A drone's camera tilts by hand in a mount under the nose, from 15 degrees up to 30 down. The mount bolts to a vertical face with two M3 inserts 12 mm apart; from the point midway between them, the tilt axis is 19 mm forward and 8.5 mm up, the nose's underside is 35 mm up and the ground 34 mm down. The camera housing is 36 mm wide and 42 mm over its pivot bosses, turns on M3 screws in 4.5 mm bushes, 6 mm long, and has two flats on its back, 13 mm from the axis, which must land on the mount as end stops. Round each bush lies a 7 x 2 mm O-ring; both sit in a recess 1 mm deep in the boss, and the ring, squeezed against the mount's inner face, holds the tilt by friction. With a camera of up to 50 g the load is 0.5 N plus the knocks of rough landings; 50 a year.

Two cheeks joined by a back plate hold the housing from both sides, so the friction at the pivots is shared evenly.

The back plate is 6 mm thick. That puts its front face 19 - 6 = 13 mm behind the axis, exactly where the housing's flats land at either end of the tilt, so the stops need no extra parts.

The cheeks are 4.5 mm thick and 43 mm apart inside, 0.5 mm clear of each pivot boss. Their holes are 4.8 mm for the bushes. Each cheek sweeps in an arc from a low foot to a bar across the top; between foot and bar the back plate narrows to a stem, which saves mass.

The two mounting screws sink into 6.2 mm recesses and bear on 3.6 mm of plastic, so the heads stay out of the housing's way. I print the yoke solid in PETG, on its back, with supports under the cheeks.

CAD program (build123d, mm):

```python
"""Camera yoke, in the drone's coordinates: +y is forward, z = 0 the ground. The point midway between the inserts is (0, 119, 34)."""

from build123d import *

SIDES = (1, -1)
CAMERA_PIVOT = (0, 138, 42.5)
CAMERA_BACK = 13
YOKE_IN, YOKE_OUT, YOKE_BACK = 21.5, 26, 119
YOKE_FRONT, YOKE_INNER = [(150.5, 35), (144, 53), (128, 67.5)], [(123, 60), (130, 49), (132, 34)]  # the cheek's two arcs
YOKE_TOP, YOKE_FOOT = [(YOKE_BACK, 66), (YOKE_BACK, 60)], [(125, 29.5), (YOKE_BACK, 29.5), (YOKE_BACK, 22), (133, 22)]
YOKE_SCREWS, YOKE_SEAT = [(s * 6, 34) for s in SIDES], 3.6


def both_halves(half):
    """A whole outline from its right half."""
    return half + [(-x, y) for x, y in reversed(half) if x]


def facing(origin, way):
    return Location(Plane(origin, z_dir=way))


front = CAMERA_PIVOT[1] - CAMERA_BACK
with BuildPart() as part:
    with BuildSketch(Plane.YZ.offset(YOKE_IN)):
        with BuildLine():
            ThreePointArc(*YOKE_FRONT)
            Polyline(YOKE_FRONT[-1], *YOKE_TOP, YOKE_INNER[0])
            ThreePointArc(*YOKE_INNER)
            Polyline(YOKE_INNER[-1], *YOKE_FOOT, YOKE_FRONT[0])
        make_face()
        with Locations(CAMERA_PIVOT[1:]):
            Circle(2.4, mode=Mode.SUBTRACT)
    extrude(amount=YOKE_OUT - YOKE_IN)
    mirror(about=Plane.YZ)
    with BuildSketch(Plane.XZ.offset(-YOKE_BACK)):
        Polygon(*both_halves([(YOKE_IN, 22), (YOKE_IN, 29.5), (11, 31), (11, 40), (8, 46), (8, 60)]), align=None)
        with Locations((0, 63)):
            Rectangle(2 * YOKE_IN, 6)
    extrude(amount=YOKE_BACK - front)
    with Locations(*[facing((x, front, z), (0, 1, 0)) for x, z in YOKE_SCREWS]):
        CounterBoreHole(1.65, 3.1, front - YOKE_BACK - YOKE_SEAT, 8)

result = part.part
```
